Four of these hold the top of a benchtop router table, its underside 312 mm above the bench, and 120,000 are needed a year. Measured from the leg's vertical corner line, with both axes pointing in under the table, the top has M5 screws at (29, 11), (81, 11), (11, 29) and (11, 81), and the table's edges lie at least 46 mm outside the corner line; the foot is held to the bench by M6 bolts that must be reached from outside the table. At worst one leg carries 225 N down and a 50 N sideways push at its top, in a damp garage.

An angle resists a push from either side, so I fold each leg from one piece of 1.5 mm DC01: two like faces about a corner bend. The shape is symmetrical about its diagonal, so one progressive die makes the leg for all four corners. Powder coat keeps off rust.

Each face tapers from 97 mm at the top, where it reaches both screws, to 32 mm at the foot. The bend relief leaves 26.5 mm of face just above the bench. There the side push gives 50 x 312/(1.5 x 26.5²/6) = 89 N/mm², with the top's help ignored, against at least 140 for this steel.

The 22 mm top flanges turn inward under the board and are mitred where they meet. The 18 mm foot tabs turn outward, so a spanner reaches their 6.5 mm holes. A pressed rib 2.5 mm high stiffens each flat face, and 5.5 mm reliefs keep the three bends at each corner from tearing.

The part in FreeCAD (millimetres):

```python
"""Leg. Two like faces about a corner bend on the Z axis, each with a foot tab, a top flange and a rib."""

import FreeCAD as App
import Part
from FreeCAD import Vector

TOP_T = 18
TOP_Z = 330
UNDER_Z = TOP_Z - TOP_T
LEG_T = 1.5
LEG_R = 2
LEG_TOP_W, LEG_FOOT_W, LEG_LAND, LEG_RELIEF = 97, 32, 7, 5.5
FOOT_L, FOOT_R, FOOT_HOLE, FOOT_HOLE_AT = 18, 3, 6.5, (18, 10.5)  # for work, the feet are bolted to a bench with M6
FLANGE_W, FLANGE_HOLE, LEG_SCREW_IN, LEG_SCREW_ALONG = 22, 6, 11, (29, 81)
RIB_X, RIB_Z, RIB_L, RIB_W, RIB_H = 21, 152, 195, 5, 2.5


def polygon_face(points):
    return Part.Face(Part.makePolygon(points + points[:1]))


def arc(start, centre, end):
    out = start + end - centre * 2
    out.normalize()
    middle = centre + out * start.distanceToPoint(centre)
    return Part.Arc(start, middle, end).toShape()


def rib(inward):
    # half of the slot: one long side and one round end
    reach = (RIB_L - RIB_W) / 2
    z = RIB_Z + reach
    section = polygon_face([
        Vector(RIB_X, inward, z),
        Vector(RIB_X + RIB_W / 2 + RIB_H, inward, z),
        Vector(RIB_X + RIB_W / 2, inward - RIB_H, z),
        Vector(RIB_X, inward - RIB_H, z),
    ])
    side = section.extrude(Vector(0, 0, -2 * reach))
    end = section.revolve(Vector(RIB_X, 0, z), Vector(0, -1, 0), 180)
    middle = Vector(RIB_X, 0, RIB_Z)
    others = [s.rotated(middle, Vector(0, 1, 0), 180) for s in (side, end)]
    return side.multiFuse([end] + others).removeSplitter()


bend = LEG_R + LEG_T
foot_bend = Vector(0, -LEG_R, bend)
flange_bend = Vector(0, bend, UNDER_Z - bend)
p = [
    Vector(0, -FOOT_L, 0),
    Vector(0, -LEG_R, 0),
    Vector(0, LEG_T, bend),
    Vector(0, LEG_T, UNDER_Z - bend),
    Vector(0, bend, UNDER_Z - LEG_T),
    Vector(0, FLANGE_W, UNDER_Z - LEG_T),
    Vector(0, FLANGE_W, UNDER_Z),
    Vector(0, bend, UNDER_Z),
    Vector(0, 0, UNDER_Z - bend),
    Vector(0, 0, bend),
    Vector(0, -LEG_R, LEG_T),
    Vector(0, -FOOT_L, LEG_T),
]
profile = Part.Wire([
    Part.makeLine(p[0], p[1]),
    arc(p[1], foot_bend, p[2]),
    Part.makeLine(p[2], p[3]),
    arc(p[3], flange_bend, p[4]),
    Part.makeLine(p[4], p[5]),
    Part.makeLine(p[5], p[6]),
    Part.makeLine(p[6], p[7]),
    arc(p[7], flange_bend, p[8]),
    Part.makeLine(p[8], p[9]),
    arc(p[9], foot_bend, p[10]),
    Part.makeLine(p[10], p[11]),
    Part.makeLine(p[11], p[0]),
])
sheet = Part.Face(profile).extrude(Vector(LEG_TOP_W, 0, 0))
outline = polygon_face([
    Vector(x, -FLANGE_W, z)
    for x, z in [
        (LEG_RELIEF, 0), (LEG_FOOT_W, 0), (LEG_FOOT_W, LEG_LAND), (LEG_TOP_W, UNDER_Z - LEG_LAND), (LEG_TOP_W, UNDER_Z), (LEG_RELIEF, UNDER_Z),
        (LEG_RELIEF, UNDER_Z - LEG_RELIEF), (bend, UNDER_Z - LEG_RELIEF), (bend, LEG_RELIEF), (LEG_RELIEF, LEG_RELIEF),
    ]
]).extrude(Vector(0, 2 * FLANGE_W, 0))
leg = sheet.common(outline)
foot_corners = [
    e for e in leg.Edges
    if all(abs(v.Y + FOOT_L) < 1e-5 for v in e.Vertexes) and abs(e.Length - LEG_T) < 1e-5
]
leg = leg.makeFillet(FOOT_R, foot_corners)

# mitre between the two flanges
mitre = polygon_face([
    Vector(LEG_RELIEF, LEG_RELIEF - 1, UNDER_Z),
    Vector(FLANGE_W + 1, FLANGE_W, UNDER_Z),
    Vector(LEG_RELIEF, FLANGE_W, UNDER_Z),
]).extrude(Vector(0, 0, -LEG_T))
leg = leg.cut(mitre).fuse(rib(0)).cut(rib(LEG_T))

foot_hole = Part.makeCylinder(FOOT_HOLE / 2, LEG_T, Vector(FOOT_HOLE_AT[0], -FOOT_HOLE_AT[1], 0))
flange_holes = [
    Part.makeCylinder(FLANGE_HOLE / 2, LEG_T, Vector(a, LEG_SCREW_IN, UNDER_Z - LEG_T))
    for a in LEG_SCREW_ALONG
]
leg = leg.cut([foot_hole] + flange_holes)
other_leg = leg.mirror(Vector(0, 0, 0), Vector(1, -1, 0))

corner_h = UNDER_Z - 2 * LEG_RELIEF
corner_at = Vector(bend, bend, LEG_RELIEF)
corner = (
    Part.makeCylinder(bend, corner_h, corner_at)
    .cut(Part.makeCylinder(LEG_R, corner_h, corner_at))
    .common(Part.makeBox(bend, bend, corner_h, Vector(0, 0, LEG_RELIEF)))
)

result = leg.multiFuse([other_leg, corner]).removeSplitter()
Part.show(result)
```
